- Protective back for a robot's teach tablet. It goes along in the hand and rests on its lower edge in a cradle.
- Datum: middle of the tablet's back; y up, z toward the screen.
- Tablet: 272 x 196 x 30, corner radius 14, 1.3 kg. Four M4 threads in its back at (±37.5, ±37.5).
- Screen: 228 x 146, centred.
- On the back, everything above y = 64 must stay free: a stop button's housing, an enabling switch and a cable outlet.
- The stop is struck downward by hand while the tablet stands in the cradle.
- The tablet must go in and out without forcing any edge.
- 12 a year; no money for a mould.

The holder is a pocket that is open at the top, so the tablet slides down into it. It ends at y = 60, just below the stop, switch and cable outlet.

The back is 4 mm thick, the side walls 3 and the bottom wall 3.7. The pocket has 1 mm of play on each side, 0.3 below the tablet and 0.8 in depth. In front, 2.5 mm lips lie over the tablet's edges: 8 mm at the sides and 16 at the bottom. They stay 14 and 9 mm clear of the screen. Four 4.5 mm holes take screws from behind, so the lips need no snap.

A blow on the stop first meets the four screws, which have 0.25 mm of play in their holes, while the tablet has 0.3 above the bottom wall. They pass it to the back, which stands on the cradle. Even 1000 N presses the holes' 4 x 4 x 4 = 64 mm² with only 16 MPa, and PA12 bears over 40. If the holes give, the tablet comes down on the bottom wall, which is squeezed against the cradle rather than bent.

Undercut lips would need slides in a mould. Sintered PA12 needs neither mould nor draft, and it is tough enough for knocks. It is smoothed and painted for the hand.

The pocket is 274 wide and 30.8 deep, so that the tablet goes in without force. Sintering holds about 0.3%, which is 0.8 mm on that width, and 0.3 mm in depth; paint of 0.1 mm on each face takes 0.2 more. Of the 2 mm of play across and 0.8 in depth, at least 1 and 0.3 are left. With only 0.3 mm on each side and in depth, the pocket could turn out 0.4 mm too narrow and 0.2 too shallow.

The part in FreeCAD (millimetres):

```python
"""Tablet holder. A pocket that is open at the top; its lips lie over the tablet's lower and side edges."""

import FreeCAD as App
import Part
from FreeCAD import Vector


def corners(x, y, centre=(0, 0)):
    """Four spots, x and y to either side of a centre."""
    return [(centre[0] + i * x, centre[1] + j * y) for i in (-1, 1) for j in (-1, 1)]


CLEAR = {3: 3.4, 4: 4.5, 5: 5.5, 6: 6.6, 8: 9, 10: 11, 12: 13.5}  # ISO 273, medium
BOND = 0.3
TABLET_SIZE = (272, 196)
TABLET_THICK = 30
TABLET_SPOTS = corners(37.5, 37.5)  # VESA 75
HOLDER_WALL = 4
SIDE_PLAY, DEPTH_PLAY = 1, 0.8  # on each side of the tablet, and in front of it; sintering and paint take up to half of the first and 0.5 of the second
HOLDER_FRONT = TABLET_THICK + DEPTH_PLAY + 2.5


def pad(z, size, height, corner, spot=(0, 0)):
    """A block with rounded corners that stands on height z, centred on a spot."""
    block = Part.makeBox(size[0], size[1], height, Vector(spot[0] - size[0] / 2, spot[1] - size[1] / 2, z))
    return block.makeFillet(corner, [e for e in block.Edges if e.BoundBox.ZLength > height / 2])


def grown(size, by):
    return tuple(side + 2 * by for side in size)


front = TABLET_THICK + DEPTH_PLAY
outside = grown(TABLET_SIZE, HOLDER_WALL)
holder = pad(-HOLDER_WALL, outside, HOLDER_FRONT + HOLDER_WALL, 14 + HOLDER_WALL)
holder = holder.cut(pad(0, (TABLET_SIZE[0] + 2 * SIDE_PLAY, TABLET_SIZE[1] + 2 * BOND), front, 14))
holder = holder.cut(pad(front, (TABLET_SIZE[0] - 16, TABLET_SIZE[1]), HOLDER_FRONT - front, 6, (0, 16)))
holder = holder.cut(Part.makeBox(outside[0] + 20, outside[1], HOLDER_FRONT + HOLDER_WALL + 20, Vector(-outside[0] / 2 - 10, 60, -HOLDER_WALL - 10)))
for x, y in TABLET_SPOTS:
    holder = holder.cut(Part.makeCylinder(CLEAR[4] / 2, HOLDER_WALL, Vector(x, y, -HOLDER_WALL)))

result = holder.removeSplitter()
Part.show(result)
```
